A carrier's sheet-steel body has a low front deck at 165 mm and a roof at 210. This part is the wall between them on the right half; the left half needs its mirror image. x is to the right from the centreline, y to the rear from the wheel axle.

It starts at x = 48, y = -306, beside the scanner's notch, and ends flush with the flank's outer face at x = 290, y = -88, where the full-height side wall begins. Deck and roof will be cut to your line and welded to it.

The scanner turns at x = 0, y = -347 and looks out at 180 mm height, so this wall limits its view. It should see at least 20° behind square. Inside, a fixed cover has corners at (70, -301), (102, -290) and (135, -262). Hands and clothes brush past it. 300 bodies a year.

The scanner's view shapes this wall. Run straight across to the flank, it would leave only 8° behind square. So it leaves the nose after a short flat and runs back at 45° to the flank. A sharp corner at the nose would give 23°; rounding it to 100 mm gives about 27°. It also keeps 2.6 mm from the inner cover at the closest point. The corner at the flank has a 40 mm radius.

It is a 45 mm strip of 1.5 mm DC01, about 340 mm long in the flat, laser-cut and rolled at two places. DC01 rolls and welds easily, and the coated body needs no more strength here.

The strip has no holes and is the same above and below its middle, so turned over it is the left-hand wall: one part number, 600 a year. Its edges are broken by 0.2 mm, brushed while the blank is flat, because the strip is too long to tumble.

The part in CadQuery (millimetres):

```python
"""Riser. The upper tier's front wall on the right; turned over, it is the left one. z = 0 is the middle of its height, 187.5 above the floor."""

import math
import cadquery as cq

WIDTH = 580
STEP_Z, TOP_Z, SKIN = 165, 210, 1.5
SIDE = WIDTH / 2
NOSE_Y, NOSE_R, FLANK_Y, FLANK_R, RISER_END = -306, 100, -114, 40, -88
NOSE_X = SIDE - (FLANK_Y - NOSE_Y)  # the riser runs at 45 degrees
NOTCH_X = 48
BRUSHED = 0.2

# centres of the two 45 degree bends
SETBACK = math.tan(math.radians(22.5))
NOSE = (NOSE_X - NOSE_R * SETBACK, NOSE_Y + NOSE_R)
FLANK = (SIDE - FLANK_R, FLANK_Y + FLANK_R * SETBACK)


def polar(centre, radius, angle):
    """The point at an angle in degrees on a circle."""
    a = math.radians(angle)
    return centre[0] + radius * math.cos(a), centre[1] + radius * math.sin(a)


def riser_blank():
    nose_in, flank_in = NOSE_R - SKIN, FLANK_R - SKIN
    return (
        cq.Workplane("XY")
        # outer face
        .moveTo(NOTCH_X, NOSE_Y)
        .lineTo(*polar(NOSE, NOSE_R, -90))
        .threePointArc(polar(NOSE, NOSE_R, -67.5), polar(NOSE, NOSE_R, -45))
        .lineTo(*polar(FLANK, FLANK_R, -45))
        .threePointArc(polar(FLANK, FLANK_R, -22.5), polar(FLANK, FLANK_R, 0))
        .lineTo(SIDE, RISER_END)
        # inner face
        .lineTo(SIDE - SKIN, RISER_END)
        .lineTo(*polar(FLANK, flank_in, 0))
        .threePointArc(polar(FLANK, flank_in, -22.5), polar(FLANK, flank_in, -45))
        .lineTo(*polar(NOSE, nose_in, -45))
        .threePointArc(polar(NOSE, nose_in, -67.5), polar(NOSE, nose_in, -90))
        .lineTo(NOTCH_X, NOSE_Y + SKIN)
        .close()
        .extrude((TOP_Z - STEP_Z) / 2, both=True)
    )


# The square edges round both faces of the sheet, not those across its thickness
result = (
    riser_blank()
    .faces("|Z or <X or >Y")
    .edges()
    .filter(lambda edge: abs(edge.Length() - SKIN) > 0.01)
    .chamfer(BRUSHED)
)
```
